When a 60 Hz coil is powered, this plunger must lift off a pilot seat 1.8 mm across, and a spring must return it when power fails. It slides in an upright tube of 11.3 mm bore; measured upwards from the closed pilot seat, the winding's middle is at 29.4 mm and the fixed pole's flat face at 32.1 mm, and the stroke is 3.3 mm because the pilot seat itself then rises by 2.5 mm. A nitrile disc, 7.3 mm across and 3 mm thick, seals on the seat, which sinks 0.2 mm into it, and the spring, 3.6 mm outside, 28 mm long when free and 0.1 N/mm, works against the pole; the line's 0.9 MPa holds the seat shut, the gas is nitrogen or dry air, nothing in it may rust or shed plating, and 1,500 are needed a year.

The plunger carries the coil's flux and lives in the gas, so it is turned from stainless 430, which is magnetic and needs no plating.

It has to be lifted against 0.9 MPa × 2.5 mm² = 2.3 N from the gas, 0.9 N from the spring and 0.2 N of its own weight.

The diameter is 11 mm, which leaves 0.15 mm all round for sliding and for gas to pass. The length follows from the stroke: 32.1 - 3.3 + 0.2 + 0.5 mm for the lip = 29.5 mm. That puts the working gap at the middle of the winding.

The spring's bore is 4 mm wide and 16 mm deep. The spring disappears into it at full stroke, so the flat end can meet the pole, and the bore takes only 13% of the section.

At the other end the rubber disc snaps through a 6 mm lip into a 7.2 mm pocket, and needs no glue. The lip also clears the pilot seat.

CAD program (OpenSCAD, mm):

```openscad
// Core. Z = 0 is its lower end, which lies 0.7 mm below the closed pilot seat.

$fn = 96;

CORE_D = 11;
CORE_L = 29.5;
CORE_CHAMFER = 0.4;
CORE_BORE = 4;
CORE_BORE_L = 16;
TIP_D = 7.2;
TIP_L = 3;
LIP_D = 6;
LIP_T = 0.5;
eps = 0.01;

module rod(d, low, high) {
    translate([0, 0, low])
        cylinder(d = d, h = high - low);
}

// A rod with both rims chamfered by c.
module chamfered_rod(d, low, high, c) {
    r = d / 2;
    rotate_extrude()
        polygon([
            [0, low], [r - c, low], [r, low + c],
            [r, high - c], [r - c, high], [0, high]
        ]);
}

difference() {
    chamfered_rod(CORE_D, 0, CORE_L, CORE_CHAMFER);
    rod(LIP_D, -eps, LIP_T + eps);
    rod(TIP_D, LIP_T, LIP_T + TIP_L);  // the tip snaps in behind the lip
    rod(CORE_BORE, CORE_L - CORE_BORE_L, CORE_L + eps);
}
```
